- Job: the nose of a soft swimming robot. It also shuts two air chambers in the silicone body behind it.
- Datum: main axis, z = 0 at the robot's underside, nose toward +z.
- Body: flat face at z 27, 39 mm across. Two half-round chambers open there, within a 33 mm circle, parted by a 2.5 mm wall turned -19° from the y axis. Their corners have a radius of 1.5 mm.
- Tracking marker on the tip: an 8 mm ball on a 3 mm stem that ends in a 4.2 mm bead, 9 mm from the ball's centre. It is pushed in by hand and must stay in.
- Air at up to 0.45 bar pushes on the 33 mm circle with 38 N.
- The robot already floats by a few grams; the nose must not add to that.
- Fresh water, 0.3 m deep. Five a year.

The joint has to hold 38 N. The ring between 33 and 39 mm offers 339 mm², so the bond sees 0.11 MPa, which fresh silicone between silicone faces can take. Two half-round pilots reach 1.5 mm into the chambers with 0.15 mm of room all round. They centre the dome, set its angle and add bonded wall.

I leave it solid. It is a rounded nose 26 mm high, some 18 mL, and any hollow would hold air and lift the robot further out of the water.

The material is silicone of Shore 40A, cast in a cup that stands on its apex, with a lid that forms the pilots. Because it is rubber, the marker needs no fastener: its 4.2 mm bead is pushed through a 3 mm neck, which closes behind it. A low ridge runs round the foot, and the pilots have 0.4 mm chamfers to lead them in.

The part in CadQuery (millimetres):

```python
"""Dome. The top closure, with the upper ring ridge, a pilot for each upper chamber, and the marker's seat."""

import math

import cadquery as cq

BODY_H = 53
SEAM_Z = 27
CREASES = [(22.5, 22), (19.5, SEAM_Z), (17.8, 31)]
RIDGE_RISE = 0.5
DOME_SLOPE = math.radians(14)
DOME_POINTS = [(14.8, 40.5), (9.8, 49.5)]
DOME_PILOT = 1.5
BOND = 0.15  # film of fresh silicone in a seat, more than the moulds scatter
LEAD_IN = 0.4
MARKER_D, MARKER_SINK = 8, 0.6
STEM_D, STEM_L, BEAD_D = 3, 5, 4.2  # the bead buttons into the dome
UPPER_CHAMBER_D = 33
PARTITION, CHAMBER_CORNER = 2.5, 1.5
UPPER_SKEW = -19
MARKER_AT = (0, 0, BODY_H + MARKER_D / 2 - MARKER_SINK)


def half_rounds(diameter, skew, less=0):
    """A pair of distribution chambers in plan; less is taken off all round."""
    return (
        cq.Sketch()
        .circle(diameter / 2 - less)
        .rect(PARTITION + 2 * less, 2 * diameter, angle=skew, mode="s")
        .vertices()
        .filter(lambda v: abs(v.Center().y) > diameter / 4)
        .fillet(CHAMBER_CORNER - less)
    )


def make_marker():
    bead_plane = cq.Workplane("XY", origin=(0, 0, -MARKER_D / 2 - STEM_L))
    stem = bead_plane.circle(STEM_D / 2).extrude(MARKER_D / 2 + STEM_L)
    bead = bead_plane.sphere(BEAD_D / 2)
    return cq.Workplane("XY").sphere(MARKER_D / 2).union(stem).union(bead)


marker = make_marker().translate(MARKER_AT)
pilots = (
    cq.Workplane("XY", origin=(0, 0, SEAM_Z))
    .placeSketch(half_rounds(UPPER_CHAMBER_D, UPPER_SKEW, less=BOND))
    .extrude(-DOME_PILOT)
)

result = (
    cq.Workplane("XZ")
    .moveTo(0, SEAM_Z)
    .lineTo(*CREASES[1])
    .sagittaArc(CREASES[2], -RIDGE_RISE)
    .spline(
        [*DOME_POINTS, (0, BODY_H)],
        tangents=[(-math.sin(DOME_SLOPE), math.cos(DOME_SLOPE)), (-1, 0)],
        includeCurrent=True,
    )
    .close()
    .revolve(360, (0, 0, 0), (0, 1, 0))
    .union(pilots)
    .edges("<Z")
    .chamfer(LEAD_IN)
    .cut(marker)
)
```
